- Background: a wheelchair's back frame is pinned to its seat at the hip. This part carries the pin from the back frame's side tube, one on each side, 80 a year.
- Side tube: 22 mm bar, bent by 50.3° on a centre-line radius of 44 mm. From the bend's centre, measured along the bend's bisector, the pin's axis lies 91.4 mm out and 4.3 mm up. The part's inner face is 1 mm inboard of the tube's axis.
- Pin: 16 mm in diameter, inboard of the part, with a 10 mm pilot 5 mm long. An M6 screw with a 13.6 mm head pulls it up from outside. A 22 mm shim lies between.
- The seat's eye pulls or pushes on the pin 9 mm inboard of the part's inner face, with up to 1200 N.
- The hole's position must be true in the finished, welded frame.

A flat lug does this: 5 mm 6061 plate, laser-cut, as thick as the pin's pilot is long. Its root is cut to a 55 mm radius, the outside of the bent tube, and follows the bend for about 36 mm, which gives the weld its length.

From there it tapers to a round nose of 12 mm radius, just enough to back the 22 mm shim all round. The sides run as tangents, so the lug is widest at the weld.

The pin is overhung, and that settles the stress. From the plate's middle to the eye are 11.5 mm, so 1200 N bends the plate with 13.8 N m. Just behind the hole, where it is about 25 mm wide, that makes some 140 MPa with the direct load. Metal left soft by welding wouldn't stand it, so the frame is aged to T6 as a whole. The laser cuts the hole to only 7 mm. After ageing it is bored in a jig, which puts it in its true place, and reamed to 10 mm; a reamer alone would follow the hole it finds.

The part in build123d (millimetres):

```python
"""Hip lug, with its hole at the finished size.

The origin is the back frame's lower pivot, x forward and y up. The bend's centre lies at (-14.0, 76.7), and its bisector rises 1.15 degrees from x.
"""

import math
from build123d import *

Z = Vector(0, 0, 1)


def sin(a):
    return math.sin(math.radians(a))


def cos(a):
    return math.cos(math.radians(a))


def point(origin, angle, u, v=0):
    """The side-view place that lies u along a link and v above it."""
    return origin[0] + u * cos(angle) - v * sin(angle), origin[1] + u * sin(angle) + v * cos(angle)


def heading(a, b):
    return math.degrees(math.atan2(b[1] - a[1], b[0] - a[0]))


def within(origin, angle, p):
    """A side-view place, as along and above a link."""
    return point((0, 0), -angle, p[0] - origin[0], p[1] - origin[1])


KNEE = (472, 546)
PIVOT_A = (386, 475)
ARM_ANGLE = -21.6
ARM_L = 470
PIVOT_B = point(PIVOT_A, ARM_ANGLE, -ARM_L)
SEAT_ANGLE = -17.5
SEAT_KINK_AT = -390
SEAT_KINK = 25
SEAT_TAIL = 100
SEAT_HIP = point((SEAT_KINK_AT, 0), 180 - SEAT_KINK, SEAT_TAIL)
HIP = point(KNEE, SEAT_ANGLE, *SEAT_HIP)
HIP_SPIGOT = (10, 5)
BACK_D = 22
BACK_R = 44
BACK_FOOT_ANGLE, BACK_FOOT_L, BACK_ANGLE = 66, 85, 116.3
BACK_KNEE = point((0, 0), BACK_FOOT_ANGLE, BACK_FOOT_L)
BACK_HIP = within(PIVOT_B, 0, HIP)
HIP_LUG_T = 5
HIP_LUG_R = 12


def tangent(p, centre, r, hand):
    """Where a line from p touches a circle."""
    return point(centre, heading(centre, p) + hand * math.degrees(math.acos(r / math.dist(p, centre))), r)


def lug_outline(centre, r, a, b):
    """A lug with a round nose, on the base a to b (anticlockwise)."""
    first, last = tangent(b, centre, r, 1), tangent(a, centre, r, -1)
    nose = point(centre, heading(((a[0] + b[0]) / 2, (a[1] + b[1]) / 2), centre), r)
    return Face(Wire([Edge.make_line(a, b), Edge.make_line(b, first), Edge.make_three_point_arc(first, nose, last), Edge.make_line(last, a)]))


middle, half_turn = (BACK_FOOT_ANGLE + BACK_ANGLE) / 2 - 90, (BACK_ANGLE - BACK_FOOT_ANGLE) / 2
centre, r = point(BACK_KNEE, middle, -BACK_R / cos(half_turn)), BACK_R + BACK_D / 2
with BuildPart() as lug:
    extrude(lug_outline(BACK_HIP, HIP_LUG_R, point(centre, middle + 19, r), point(centre, middle - 19, r)), HIP_LUG_T, dir=Z)
    for at, d in ((centre, 2 * r), (BACK_HIP, HIP_SPIGOT[0])):
        with Locations(at):
            Cylinder(d / 2, 20, mode=Mode.SUBTRACT)

result = lug.part
```
